Five cable glands crowd the front of a sealed electronics box, whose wall is only 2 mm aluminium, and the wall needs backing where the cables tug at it. The part lies on the outside, under the glands. From the middle of the wall's bottom edge, M12 glands sit at (-88, 62), (-56, 62), (-72, 92) and (56, 82) mm, and an M16 gland at (56, 48). The wall is 260 mm wide, and the lid's skirt comes down to 134 mm. Rain and spray strike it directly. Twenty a year.

Separate washers would give five edges to seal; one plate gives a single outline and a flat seat for all the glands. It is 1.5 mm 5052, the same metal as the box, so the two do not corrode each other. Together with the wall the glands clamp 3.5 mm.

At 216 x 92 mm it reaches at least 13 mm past every hole and ends 22 mm below the lid's skirt. Corners of 20 mm radius leave no sharp point to lift from the sealant.

The holes are 12.4 and 16.4 mm, 0.4 over the threads, so that plate and wall still line up when the plate is bedded slightly off. Laser cutting makes outline and holes together.

CAD program (FreeCAD, mm):

```python
"""Box face plate. Sealed onto the box's front, under the glands."""

import FreeCAD as App
import Part
from FreeCAD import Vector

FRONT_GLANDS = {"lidar power": (-88, 62, 12), "lidar data": (-56, 62, 12), "stop": (-72, 92, 12), "sensor": (56, 82, 12), "jack": (56, 48, 16)}
FACE_PLATE, FACE_PLATE_Z = (216, 92, 1.5), 66


def rounded(w, h, t, r, at=(0, 0)):
    x, y = at
    box = Part.makeBox(w, h, t, Vector(x - w / 2, y - h / 2, 0))
    corners = [e for e in box.Edges if abs(e.Length - t) < 1e-6]
    return box.makeFillet(r, corners)


w, h, t = FACE_PLATE
plate = rounded(w, h, t, 20, (0, FACE_PLATE_Z))
holes = [
    Part.makeCylinder((thread + 0.4) / 2, t + 2, Vector(x, z, -1))
    for x, z, thread in FRONT_GLANDS.values()
]

result = plate.cut(holes)
Part.show(result)
```
